Side plate of a robot's thigh. Two of them, 49 mm apart, join a lift axis to a knee axis. At each axis one plate is driven and the other idles, and the sides change over between the axes.

Datum: driven axis at the origin, inner face z = 0, plate towards +z.
- Two-arm servo horn along x, its face at z = 0.6, with M2 threads at x = ±12.5 and plain 2.4 mm holes, unused here, at x = ±9. Its centre screw's head is 5.7 mm wide and reaches z = 2.3. The horn is fitted first, the plate from outside.
- Idle axis at x = 62: a 5 mm pin enters 3.8 mm from the inner side, in a 5 x 10 x 4 ball bearing. The pin's collar, 6.6 mm wide, faces the bearing at z = -0.5.
- At x = 31 a cross bar has an M2.5 thread, and 3 mm dowels at x = 24 and 38 standing out 5 mm.
- Torque through the horn: up to 2 N m.
- 240 a year. Owners make their own spares at home.

Because the driven and idle sides change over, one plate with a horn at one end and a bearing at the other can serve on both sides, turned round. That makes a single file for all 240.

It is PETG, printed flat, so the layers lie in the plane in which the leg bends. At the 23 mm waist, 8 mm thick, 2 N m gives 2000 / (8 x 23² / 6) = 2.8 MPa. The ends are 34 mm wide, which leaves material round the horn and bearing.

The horn sits 0.6 mm deep in a recess of its own outline. Two M2 screws from outside, 25 mm apart, would see 80 N each if the recess took nothing. A blind hole clears the centre screw's head. The bearing's seat is bored to 9.95 mm from the inner side, with a shoulder behind the outer ring. The dowel holes narrow at the bottom, so a dowel can't work its way out.

CAD program (CadQuery, mm):

```python
"""Femur plate. The horn's end is at the origin; the inner face is z = 0."""

import math
import cadquery as cq

LEAD_IN = 0.4
PRINT_PLAY = 0.2
HORN_SUNK = 0.6
HORN_HUB = 10
HORN_TIP = 5.5
CENTRE_D, CENTRE_DEPTH = 6.2, 2.8  # the centre screw's head stands on the horn, in a blind hole of the femur plate
HORN_INNER, HORN_OUTER = 9, 12.5  # radii of the horn's holes
BEARING_D = 10
BEARING_W = 4
SEAT_D, SEAT_RELIEF = BEARING_D - 0.05, 8  # bored; the bearing is shut in between its shoulder and the pin's collar
PIN_SIGHT = 4
FEMUR, PLATE_T, PLATE_END_R, PLATE_WAIST = 62, 8, 17, 23
RECESS_D, RECESS_DEPTH = 16, 2.6
HORN_SCREW_SUNK, SPACER_SCREW_SUNK = 2.2, 2.8
DOWEL_D, DOWEL_L, DOWEL_X, DOWEL_SIGHT = 3, 10, 7, 2.5


def bore(*steps):
    """A stepped hole up from z = 0, with a lead-in: (diameter, depth) for each step."""
    mouth, points, top = steps[0][0] / 2, [], LEAD_IN
    for diameter, depth in steps:
        points += [(diameter / 2, top), (diameter / 2, depth)]
        top = depth
    return (
        cq.Workplane("XZ")
        .polyline([(0, 0), (mouth + LEAD_IN, 0), *points, (0, top)])
        .close()
        .revolve(360, (0, 0), (0, 1))
    )


def bearing_seat():
    """The outer ring stops on a shoulder; the inner ring runs clear of the floor."""
    return bore((SEAT_D, BEARING_W), (SEAT_RELIEF, BEARING_W + 0.4), (PIN_SIGHT, 20))


def horn_outline(play=0.0):
    hub, tip = HORN_HUB / 2 + play, HORN_TIP / 2 + play
    # direction from each centre to its tangent point
    nx = (hub - tip) / HORN_OUTER
    ny = math.sqrt(1 - nx ** 2)
    hub_x, hub_y = hub * nx, hub * ny
    tip_x, tip_y = HORN_OUTER + tip * nx, tip * ny
    end = HORN_OUTER + tip
    return (
        cq.Workplane("XY")
        .moveTo(hub_x, hub_y)
        .lineTo(tip_x, tip_y)
        .threePointArc((end, 0), (tip_x, -tip_y))
        .lineTo(hub_x, -hub_y)
        .threePointArc((0, -hub), (-hub_x, -hub_y))
        .lineTo(-tip_x, -tip_y)
        .threePointArc((-end, 0), (-tip_x, tip_y))
        .lineTo(-hub_x, hub_y)
        .threePointArc((0, hub), (hub_x, hub_y))
        .close()
    )


half = PLATE_WAIST / 2
waist_r = ((FEMUR / 2) ** 2 + half ** 2 - PLATE_END_R ** 2) / (2 * (PLATE_END_R - half))
blend = cq.Vector(FEMUR / 2, waist_r + half, 0).normalized() * PLATE_END_R

plate = (
    cq.Workplane("XY")
    .moveTo(blend.x, blend.y)
    .threePointArc((-PLATE_END_R, 0), (blend.x, -blend.y))
    .threePointArc((FEMUR / 2, -half), (FEMUR - blend.x, -blend.y))
    .threePointArc((FEMUR + PLATE_END_R, 0), (FEMUR - blend.x, blend.y))
    .threePointArc((FEMUR / 2, half), (blend.x, blend.y))
    .close()
    .extrude(PLATE_T)
    .edges("%CIRCLE")
    .chamfer(LEAD_IN)
    .cut(horn_outline(PRINT_PLAY).extrude(HORN_SUNK))
    .cut(cq.Workplane("XY").circle(CENTRE_D / 2).extrude(CENTRE_DEPTH))
)

plate = (
    plate.faces(">Z")
    .workplane(origin=(0, 0, PLATE_T))
    .pushPoints([(-HORN_INNER, 0), (HORN_INNER, 0)])
    .hole(2.2)
    .pushPoints([(-HORN_OUTER, 0), (HORN_OUTER, 0)])
    .cboreHole(2.2, 4, HORN_SCREW_SUNK)
    .pushPoints([(FEMUR / 2, 0)])
    .cboreHole(2.8, 5, SPACER_SCREW_SUNK)
    .pushPoints([(FEMUR, 0)])
    .hole(RECESS_D, RECESS_DEPTH)
)

dowel_hole = bore((DOWEL_D + PRINT_PLAY, DOWEL_L / 2 + 0.6), (DOWEL_SIGHT, PLATE_T))  # the step shuts the dowel in
for x in (-DOWEL_X, DOWEL_X):
    plate = plate.cut(dowel_hole.translate((FEMUR / 2 + x, 0, 0)))
plate = plate.cut(bearing_seat().translate((FEMUR, 0, 0)))

result = plate
```
